A leg of a shaking table ends in a hollow bell, and a ball stud has to be fixed to it. Your part joins the two, and comes off to give access to a sensor inside the bell.

Measure from the ball's centre along the leg. The stud's shoulder is 74 mm across and lies at 72; its M36 x 2 thread reaches to 118 and is tightened to 167 kN. The bell starts at 117, is 155 mm outside and 100 mm inside, and has eight M12 threads on a 127 mm circle. Keep clear of the sensor's leads beyond 130, and stay within 160 mm across.

The joint's retainer, 196 mm across, ends at 42. The leg swings 20° every way over it. Push and pull reach 64 kN. Sixty a year, indoors.

Swing room gives the shape. A flange 155 mm across that began at 72 would dip to 41 mm at 20° and meet the retainer's face at 42. So the cap begins as a cone, 74 mm across at the stud's shoulder and 90 mm at 82, and only there widens to 155 mm. Its edge then stays about 9 mm clear.

The M36 x 2 thread goes right through the 50 mm length, so all of the stud's thread engages. The steel is 42CrMo4, because that thread holds 167 kN all the time.

The flange is 35 mm thick. Eight M12 screws enter from the ball's side, with their heads sunk 13 mm, and share the pull at 8 kN each. A spigot 5 mm high, with 0.06 mm of play in the 100 mm bore, centres the cap on the bell and ends at 122, short of the leads. All of this is turned, drilled and tapped.

The model, in OpenSCAD:

```openscad
// Tail cap.

$fn = 192;

SLIP = 0.06;
EDGE = 1;
LEAD = 0.5;
COLLAR_D = 74;
SHOULDER = 72;
STUD_M = 36;
HEAD_SCREWS = 8;
HUB_H = 5;
BELL_D = 155;
BELL_FROM = 117;
FOOT_FROM = 82;
BELL_BORE = 100;
FOOT_PCD = 127;
SCREW_M = 12;
CLEARANCE = 13.5;
COUNTERBORE = 20;
eps = 0.01;

// A diameter from z0 to z1, chamfered at its low and high end.
function land(d, z0, z1, low = 0, high = 0) = concat(
    low > 0 ? [[d / 2 - low, z0], [d / 2, z0 + low]] : [[d / 2, z0]],
    high > 0 ? [[d / 2, z1 - high], [d / 2 - high, z1]] : [[d / 2, z1]]
);

module bolt_circle(d, count, z, start = 0.5) {
    for (k = [0 : count - 1])
        rotate([0, 0, 360 * (k + start) / count])
            translate([d / 2, 0, z])
                children();
}

// Clearance hole through the flange, counterbored from below.
module sunk(m, depth) {
    translate([0, 0, -eps])
        cylinder(d = COUNTERBORE, h = m + 1 + eps);
    cylinder(d = CLEARANCE, h = depth + 1);
}

FOOT_OUT = concat(
    [[COLLAR_D / 2, SHOULDER], [45, FOOT_FROM]],
    land(BELL_D, FOOT_FROM, BELL_FROM, 2, EDGE),
    land(BELL_BORE - SLIP, BELL_FROM, BELL_FROM + HUB_H, high = LEAD)
);

difference() {
    rotate_extrude()
        polygon(concat([[0, SHOULDER]], FOOT_OUT, [[0, BELL_FROM + HUB_H]]));

    // Stud thread, at its nominal diameter
    translate([0, 0, SHOULDER - 1])
        cylinder(d = STUD_M, h = BELL_FROM + HUB_H - SHOULDER + 2);

    bolt_circle(FOOT_PCD, HEAD_SCREWS, FOOT_FROM)
        sunk(SCREW_M, BELL_FROM - FOOT_FROM);
}
```
